On each side of a towing robot the frame's outer tube is interrupted so that the drive wheel can come off sideways. Design the member that ties each cut end back to the main rail. Four per robot, 48 a year.

Rail and outer tube run fore and aft, both 31.75 mm square with 1.9 mm wall and level tops. From the rail's outer face, the outer tube's middle line is 170.4 mm away. The outer tube ends where its middle line meets yours, 160 mm from the wheel axle. Keep 100 mm either side of the axle clear.

On the rear pair, a 9.5 mm suspension bracket is welded to the face toward the wheel, over the first 72 mm from the rail. Spring and bump stop push it up with at most 1 kN, up to 80 mm from your middle line. Wet, washed surroundings. The outer tube is vented at its far end.

This member turns a corner at one end and butts on a flat wall at the other, so the two cuts differ: square at the rail, 45° where it meets the outer tube. The same 31.75 × 1.9 mm 304 tube as its neighbours makes the mitre match all round and leaves a flush top.

The middle line is 170.4 mm long. The face toward the wheel is the long one, 186.3 mm, and the opposite face is 154.5 mm.

For strength, take it as a cantilever from the rail with the whole 1 kN at the bracket's far edge: 1,000 × 72 = 72 N m, about 35 MPa. The push is also up to 80 mm off the middle line, which twists the tube with 1,000 × 80 = 80 N m, about 24 MPa of shear. Together they make √(35² + 3 × 24²) = 54 MPa, about a quarter of the 205 MPa at which annealed 304 yields. The rail and the outer tube share that load in practice.

It needs no holes. The bracket is welded on, and the open mitre vents this tube through the outer one. One sawn piece, turned over, serves all four places.

The part in build123d (millimetres):

```python
"""Outrigger. The origin is at the middle of its 170.4 mm middle line; the square end, at the rail, is at -x, and the long face, toward the wheel, at +y."""

from math import radians, sqrt, tan
from build123d import *

SKIN = 1.52
PAN = 1.9
STRIP = 3.04
GUSSET = 4.76
PLATE = 9.53
SLAB = 12.7
TUBE, TUBE_WALL, TOP_TUBE, TOP_WALL, TUBE_R = 31.75, 1.9, 25.4, 2.1, 3
MITRE = 22.5
VENT = 3
LOW_L = 1100
LOW_W = 775
LOW_CUT = 80
UP_L = 1070
DECK_Z = 335
DECK_SIDE_X = 328
NUT_FLANGE = 1.6
SKIRT_FLANGE = 0.8
RIVET_NUT = {4: (6, 9, 10.5), 6: (9, 13, 15), 10: (13, 18, 20)}  # body, flange, length
SKIRT_SHIM = STRIP
FOOT_SHIM = PAN
RING_L, RING_W = (size - 2 * (SKIN + SKIRT_SHIM + SKIRT_FLANGE) - TUBE for size in (LOW_L, LOW_W))  # on the tubes' middle lines
RING_CUT = LOW_CUT - TUBE / 2 * (2 - sqrt(2))
RAIL_X, OUTRIGGER_Y, BEAM_Y = 180, 160, 370
BELLY_Z = 33.5
TOP_Z = DECK_Z - STRIP - NUT_FLANGE
TOP_UNDER = TOP_Z - TOP_TUBE
TOP_L, TOP_W, TOP_CUT = UP_L - 2 * (SKIN + SLAB) - TOP_TUBE, 2 * DECK_SIDE_X, 56
POST_Z0, POST_Z1 = BELLY_Z + PAN + FOOT_SHIM + PLATE, TOP_UNDER - GUSSET - PLATE


def outline(points, plane=Plane.XY, radius=0):
    with BuildSketch(plane) as sketch:
        with BuildLine():
            Polyline(*points, close=True)
        make_face()
        if radius:
            fillet(sketch.vertices(), radius)
    return sketch.sketch


def circles(d, points, plane=Plane.XY):
    with BuildSketch(plane) as sketch:
        with Locations(*points):
            Circle(d / 2)
    return sketch.sketch


def pierce(d, points, plane=Plane.XY, reach=20):
    """Round holes through what lies within reach of the plane."""
    extrude(circles(d, points, plane), amount=reach, both=True, mode=Mode.SUBTRACT)


def across_y(y):
    """The upright plane at y, with x and z as its coordinates."""
    return Plane.XZ.offset(-y)


SQUARE, MITRED = (0, 0), (MITRE, MITRE)
TUBES = {  # length on the middle line, width, height, wall, the mitres at its start and end
    "base side": (RING_L / 2 - RING_CUT - OUTRIGGER_Y, TUBE, TUBE, TUBE_WALL, (MITRE, 45)),
    "base end": (RING_W - 2 * RING_CUT, TUBE, TUBE, TUBE_WALL, MITRED),
    "base corner": (RING_CUT * sqrt(2), TUBE, TUBE, TUBE_WALL, MITRED),
    "castor beam": (RING_W - TUBE, TUBE, TUBE, TUBE_WALL, SQUARE),
    "rail": (RING_L / 2 + BEAM_Y - TUBE, TUBE, TUBE, TUBE_WALL, SQUARE),
    "outrigger": (RING_W / 2 - RAIL_X - TUBE / 2, TUBE, TUBE, TUBE_WALL, (0, 45)),
    "pivot beam": (RING_W / 2 - RAIL_X - TUBE, TUBE, TUBE, TUBE_WALL, SQUARE),
    "post": (POST_Z1 - POST_Z0, TUBE, TUBE, TUBE_WALL, SQUARE),
    "top side": (TOP_L - 2 * TOP_CUT, TOP_TUBE, TOP_TUBE, TOP_WALL, MITRED),
    "top end": (TOP_W - 2 * TOP_CUT, TOP_TUBE, TOP_TUBE, TOP_WALL, MITRED),
    "top corner": (TOP_CUT * sqrt(2), TOP_TUBE, TOP_TUBE, TOP_WALL, MITRED),
    "top beam": (TOP_W - TOP_TUBE, TOP_TUBE, TOP_TUBE, TOP_WALL, SQUARE),
}
name = "outrigger"
top = ()
outside = ()
vent = False
aside = 0

length, w, h, wall, mitres = TUBES[name]
x, (start, end) = length / 2, (w * tan(radians(mitre)) for mitre in mitres)
with BuildPart() as bar:
    with BuildSketch(Plane.YZ):
        RectangleRounded(w, h, TUBE_R)
        RectangleRounded(w - 2 * wall, h - 2 * wall, TUBE_R - wall, mode=Mode.SUBTRACT)
    extrude(amount=x + max(start, end), both=True)
    if any(mitres):
        extrude(outline([(start - x, -w), (x - end, -w), (x + end, w), (-x - start, w)]), amount=h, both=True, mode=Mode.INTERSECT)
    for d, places in top:
        pierce(d, [(x, aside) for x in places], Plane.XY.offset(h / 2), 2 * wall)
    if outside:
        pierce(RIVET_NUT[4][0], outside, across_y(w / 2), 2 * wall)
    if vent:
        pierce(VENT, [(0, 0)], Plane.XY.offset(-h / 2), 2 * wall)

result = bar.part
```
